This wall closes one side of a small combat robot and shields the wheel behind it, whose centre is at y 67. We need 240 a year; one shape should serve both sides.

Measure y from the front wall's outer face and height from the wheel axle. The body is 113 long and 54 high. The floor (height -27 to -24) is glued in, with 8 mm fingers at y 10, 27.5, 45, 62.5, 80 and 97.5, and fills the last 3 mm at both ends. The lid (24 to 27) lifts off; its fingers are at y 21 (20 long), 45.5, 63.5, 81.5 and 99.5 (8 long). Front and rear walls, 3 mm thick, are glued in with 10 mm fingers at heights 13 and -7, and a short one from -24 to -22.

An opponent can strike it sideways with 100 N. It may weigh 10 g at most.

The wall is 3 mm birch plywood with its face grain upright. Plain, with these notches, it weighs about 11.8 g at 0.7 g/cm³, so it has to be opened up. Laser cutting makes the openings at no extra set-up.

Four upright slots, 9 mm wide and 30 mm high, lie at y 22, 45, 68 and 91, centred on the axle's height. Their corners are rounded to 2 mm, so that no crack starts there. Together they save some 2.2 g, and the wall ends near 9.6 g.

The notches for glued fingers are 0.2 mm longer than the fingers. Those for the lid have 0.4 mm, because it lifts out by hand.

The ribs between the slots are 14 mm wide. Even if one only rests against floor and lid, 48 mm apart, 100 N at its middle gives 100 × 48 / 4 / 21 = 57 MPa, and birch plywood bears some 65 MPa along the grain. So the grain has to run upright in every wall that is cut.

A 3 mm MDF wall with a lattice at 45 degrees and louvres ahead of it is lighter, near 8.7 g, but breaks. Its widest bar, 7.1 mm across and 51 mm long, sees 100 × 51 / 8 / 10.6 = 60 MPa even with both ends fixed, about twice what MDF bears. Bars 3.5 mm across and 40 mm long see 100 × 40 / 8 / 5.3 = 94 MPa, three times what it bears, and 5 mm ribs between the louvres see 100 × 27 / 8 / 7.5 = 45 MPa.

The model, in CadQuery:

```python
"""Side wall."""

import cadquery as cq

T = 3  # birch plywood, face grain upright
PLAY = 0.2  # of a glued tab in its notch
SLIDE = 0.4  # of a tab that is lifted out by hand
FINGER = 10
LENGTH = 113
HEIGHT = 54
SIDE_FINGER = 8
TOP_FINGERS = [(21, 2 * FINGER), *[(45.5 + 18 * k, SIDE_FINGER) for k in range(4)]]  # y, length
FLOOR_FINGERS = [(10 + 17.5 * k, SIDE_FINGER) for k in range(6)]
CORNER_FINGERS = [(13, FINGER), (-7, FINGER), (-27, FINGER)]  # height, length; the lowest runs out at the floor
SLOT, SLOT_R = (9, 30), 2  # upright, like the grain
SLOTS_Y = [22 + 23 * k for k in range(4)]  # leaves ribs 14 wide, which take the blow

wall = cq.Workplane("XY").box(LENGTH, HEIGHT, T, centered=(False, True, False))

for fingers, edge, play in ((TOP_FINGERS, HEIGHT / 2, SLIDE), (FLOOR_FINGERS, -HEIGHT / 2, PLAY)):
    for y, length in fingers:
        wall = wall.cut(cq.Workplane("XY").center(y, edge).rect(length + play, 2 * T).extrude(T))

for up, length in CORNER_FINGERS:
    wall = wall.cut(
        cq.Workplane("XY").pushPoints([(0, up), (LENGTH, up)]).rect(2 * T, length + PLAY).extrude(T)
    )

slots = (
    cq.Workplane("XY")
    .pushPoints([(y, 0) for y in SLOTS_Y])
    .rect(*SLOT)
    .extrude(T)
    .edges("|Z")
    .fillet(SLOT_R)
)

result = wall.cut(slots)
```
